This is the see-through front half of the housing of a robot's dock, 100,000 a year, and it has to stand knocks in a living room. Measured from the foot of its joint with the rear half, on the floor at mid-width, the joint plane leans back by 4 degrees; behind it stands a frame 415 mm wide at the floor and 435 high, which offers holes for 2.2 x 6.5 mm thread-forming screws, driven from behind, at x ±146, z 402 and x ±194.5, z 126. The shell stands on a base whose top is 11 high at the joint and falls 2 degrees forward, clears a chamber 274 wide that reaches 130 forward at z 172, and leaves open a door of 282 x 139 with 16 mm corners, from z 162 up, which a finger must be able to pull at its top edge, and an arch for the robot that runs, seen from the side, through 169 forward at z 152, 109 at 91 and 51 at 4, lined by a 3 mm trim.

Clear and knock-proof points to polycarbonate; acrylic is as clear, but cracks more easily round screws. The wall is drawn for 3.6 mm: it measures about 3.3 to 3.6 on the flatter faces, and grows to about 4.5 in the upper corners near the joint. The shell is 425 mm wide and 440 high at the joint and narrows toward the front on all sides, so it can be drawn forward in one piece.

No screw head should break the front surface. Four slim posts therefore run back from the inside of the wall to the joint, 4 mm thick at the tip, with webs to steady them and 1.7 mm pilot holes, 10 deep.

The door's opening leaves a gap of about 1 mm at its sides. A notch 54 mm wide rises 13 mm above the opening, so that a finger can hook behind the door's edge. The arch is cut 3 mm larger than the robot's way in, which leaves room for the trim, and the foot is cut to the slope of the base.

The part in build123d (millimetres):

```python
"""Front shell. The origin lies on the floor at mid-width, 9 in front of the joint's foot; y runs backward and z up."""

import math
from bisect import bisect
from functools import cache
from itertools import accumulate
from build123d import *

DRAFT = 0.6
SHELL_WALL = 3.6
SMALL_PILOT = 1.7
FAR = 600
SIDES = (1, -1)
SEAM_Y, SEAM_LEAN, SIDE_LEAN = 9, 0.07, 0.03
FRONT_LINE = Spline((SEAM_Y, 212.5, 440), (-21, 207.5, 436), (-51, 201, 428), (-81, 192, 412), (-105, 182, 383), (-119, 173, 344),
                    (-131, 162, 287), (-143, 150, 226), (-155, 136, 164), (-167, 119, 102))  # y, half width, height
FRONT_ROWS = [(p.X, SEAM_LEAN, p.Y, p.Z, 4 + 2 * ((p.X + 167) / 176) ** 1.5) for p in (FRONT_LINE @ ((k / 15) ** 1.3 * 0.999) for k in range(16))]
REAR_Y, REAR_LEAN = 248, -0.015
REAR_PLAN = Bezier((SEAM_Y, 212.5), (130, 210.5), (225, 209.5), (228, 207), (246, 196), (REAR_Y, 161))  # y, half width
REAR_ROWS = [(p.X, SEAM_LEAN + (REAR_LEAN - SEAM_LEAN) * (p.X - SEAM_Y) / (REAR_Y - SEAM_Y), p.Y, 440 - 0.74 * (212.5 - p.Y), 6) for p in (REAR_PLAN @ (k / 17) for k in range(18))]
ARCH = ((-160, 152), (-100, 91), (-42, 4))  # the bay's arch seen from the side: y, z
TRIM_WIDTH = 3
FRONT_SCREWS = [(s * x, z) for x, z in ((146, 402), (194.5, 126)) for s in SIDES]
DOOR_HALF, DOOR_Z, DOOR_R = 141, (162, 302), 16
FINGER_NOTCH = 14  # in the shell over the door's top edge
RAMP_ANGLE, RAMP_Z = 2, 10.5  # the slope of the base's top in degrees, and its height at y = 0


def polar(r, angle, at=(0, 0)):
    return (at[0] + r * math.cos(math.radians(angle)), at[1] + r * math.sin(math.radians(angle)))


def tan(angle):
    return math.tan(math.radians(angle))


ROBOT = Pos(0, 0, RAMP_Z) * Rot(RAMP_ANGLE, 0, 0)


def seam_y(z):
    return SEAM_Y + SEAM_LEAN * z


def point(u, v, level, along):
    """Outlines lie in x, y for features along z; in x, z along y; in y, z along x."""
    return Vector(*{"z": (u, v, level), "y": (u, level, v), "x": (level, u, v)}[along])


def poly(*corners, r=0):
    """An outline through corners (u, v) or (u, v, radius). Called with a growth, it gives its lines and arcs."""
    spots = [Vector(*c[:2]) for c in corners]
    hand = math.copysign(1, sum(a.cross(b).Z for a, b in zip(spots, spots[1:] + spots[:1])))

    def runs(grow):
        bends = []
        for k, at in enumerate(spots):
            a, b = (at - spots[k - 1]).normalized(), (spots[(k + 1) % len(spots)] - at).normalized()
            turn = math.atan2(a.cross(b).Z, a.dot(b))
            out = Vector(a.Y + b.Y, -a.X - b.X).normalized() * hand
            at = at + out * (grow / math.cos(turn / 2))
            radius, way = corners[k][2] if len(corners[k]) > 2 else r, math.copysign(1, turn * hand)
            radius = max(radius + way * grow, 0.2) if radius else 0
            leg = radius * abs(math.tan(turn / 2))
            bends.append((at - a * leg, at - out * (way * radius * (1 / math.cos(turn / 2) - 1)), at + b * leg) if radius else (at,))
        return [run for k, bend in enumerate(bends) for run in ((bends[k - 1][-1], bend[0]), bend) if len(run) > 1]
    return runs


def rect(u0, u1, v0, v1, r=0):
    (u0, u1), (v0, v1) = sorted((u0, u1)), sorted((v0, v1))
    return poly((u0, v0), (u1, v0), (u1, v1), (u0, v1), r=r)


def about(u, v, wide, high, r=0):
    return rect(u - wide / 2, u + wide / 2, v - high / 2, v + high / 2, r)


def disc(u, v, d):
    return lambda grow: [(Vector(u, v), d / 2 + grow)]


def belt(*wheels):
    """The outline of a belt round circles (u, v, radius), counter-clockwise."""
    def runs(grow):
        ways = [math.degrees(math.atan2(b[1] - a[1], b[0] - a[0]) - math.acos((a[2] - b[2]) / math.dist(a[:2], b[:2]))) for a, b in zip(wheels, wheels[1:] + wheels[:1])]
        arcs = [[Vector(*polar(w[2] + grow, ways[k - 1] + f * ((ways[k] - ways[k - 1]) % 360), w)) for f in (0, 0.5, 1)] for k, w in enumerate(wheels)]
        return [run for k, arc in enumerate(arcs) for run in ((arcs[k - 1][-1], arc[0]), arc)]
    return runs


def wire(outline, level, grow=0, along="z"):
    at, runs = lambda p: point(p.X, p.Y, level, along), outline(grow)
    if not isinstance(runs[0][1], Vector):
        return Wire.make_circle(runs[0][1], Plane(at(runs[0][0]), x_dir=point(1, 0, 0, along), z_dir=point(0, 0, 1, along)))
    return Wire([(Edge.make_line if len(run) == 2 else Edge.make_three_point_arc)(*map(at, run)) for run in runs])


def prism(outline, a, b, along="z", grow=0, draft=DRAFT, to=None, edge=0, slope=None):
    """The outline, from level a to level b, narrowing by the draft or into the outline `to`.
    slope (rate, v) leans the end, which lies at b where it passes v; edge rounds the end."""
    way = math.copysign(1, b - a)
    end = b + way * 40 * bool(slope and not to)
    if to or draft:
        body = Solid.make_loft([wire(outline, a, grow, along), wire(to or outline, end, grow - (0 if to else abs(end - a) * tan(draft)), along)], True)
    else:
        body = Solid.extrude(Face(wire(outline, a, grow, along)), point(0, 0, end - a, along))
    out = point(0, -slope[0] if slope else 0, 1, along).normalized() * way
    if slope:
        body = body.split(Plane(point(0, slope[1], b, along), z_dir=out), Keep.BOTTOM)
    if edge:
        body = body.fillet(edge, max(body.faces().filter_by(GeomType.PLANE), key=lambda f: f.normal_at().dot(out)).edges())
    return body


def pocket(outlines, *levels, **how):
    add([prism(o, *levels, **how) for o in (outlines if isinstance(outlines, list) else [outlines])], mode=Mode.SUBTRACT)


def rib(outline, foot, tip, along="z"):
    """A rib or boss that has this outline at its tip."""
    return prism(outline, foot, tip, along, grow=abs(tip - foot) * tan(DRAFT))


def shell_section(y, lean, half, high, n, foot):
    """The dock's outline at y: a full arch that leans in, standing on z = foot."""
    turns = [k * math.pi / 800 for k in range(801)]
    rise = [foot + (high - foot) * (math.sin(t) ** (2 / n) if 0 < k < 800 else 0) for k, t in enumerate(turns)]
    fine = [Vector((half - SIDE_LEAN * z) * math.copysign(abs(math.cos(t)) ** (2 / n), math.cos(t)), y + lean * z, z) for t, z in zip(turns, rise)]
    run = [0, *accumulate((b - a).length for a, b in zip(fine, fine[1:]))]
    spots = [(bisect(run, s := run[-1] * k / 24) - 1, s) for k in range(1, 24)]
    points = [fine[0], *(fine[i] + (fine[i + 1] - fine[i]) * ((s - run[i]) / (run[i + 1] - run[i])) for i, s in spots), fine[-1]]
    ways = [Vector(-SIDE_LEAN, lean * way, way).normalized() * (run[-1] / 24) for way in SIDES]
    return Wire([Edge.make_spline(points, ways, parameters=list(range(25)), scale=False), Edge.make_line(points[-1], points[0])])


@cache
def shell_body(front, wall=0):
    """The front or rear half of the dock as one solid; with a wall, the room inside it."""
    rows, way, sections = (FRONT_ROWS, -1, []) if front else (REAR_ROWS, 1, [])
    for k, (y, lean, half, high, n) in enumerate(rows):
        a, b = rows[max(k - 1, 0)], rows[min(k + 1, len(rows) - 1)]
        steep = 0 if k == 0 else math.pi / 2 if k == len(rows) - 1 else sum(math.atan((a[i] - b[i]) / abs(b[0] - a[0])) for i in (2, 3)) / 2
        sections.append(shell_section(y - way * wall * math.sin(steep), lean, half - wall * math.cos(steep), high - wall * math.cos(steep), n, -1 - wall))
    return Solid.make_loft(sections)


def shell_wall(front, features=()):
    """The shell, with the ribs and bosses that stand on its inside."""
    room = shell_body(front, SHELL_WALL)
    return shell_body(front).cut(room.cut(*features) if features else room)


def under_ramp(by=0):
    return Solid.make_box(FAR, 2 * FAR, 60, Plane((-FAR / 2, -FAR, -60 + by))).moved(ROBOT)


def arch_room(grow=0):
    """All that lies under the bay's arch."""
    arc = Edge.make_three_point_arc(*((y, z) for y, z in ARCH))
    return prism(disc(arc.arc_center.X, arc.arc_center.Y, 2 * (arc.radius + grow)), -FAR / 2, FAR / 2, "x", draft=0)


@cache
def make_front_shell():
    posts = [rib(o, -80, seam_y(z) - 0.3, "y") for x, z in FRONT_SCREWS for o in (disc(x, z, 4), belt((x, z, 0.7), (x + math.copysign(16, x), z + 16 * (z > 300), 0.7)))]
    with BuildPart() as shell:
        add(shell_wall(True, posts))
        add([arch_room(TRIM_WIDTH), under_ramp()], mode=Mode.SUBTRACT)
        pocket(rect(-DOOR_HALF, DOOR_HALF, DOOR_Z[0] - 1, DOOR_Z[1], DOOR_R), -160, -70, "y", grow=1.2)
        pocket(about(0, DOOR_Z[1], 54, 2 * FINGER_NOTCH, 6), -160, -70, "y")  # a finger hooks behind the door's edge here
        add([prism(disc(x, z, SMALL_PILOT), seam_y(z), seam_y(z) - 10, "y", 0.03) for x, z in FRONT_SCREWS], mode=Mode.SUBTRACT)
    return shell.part


result = make_front_shell()
```
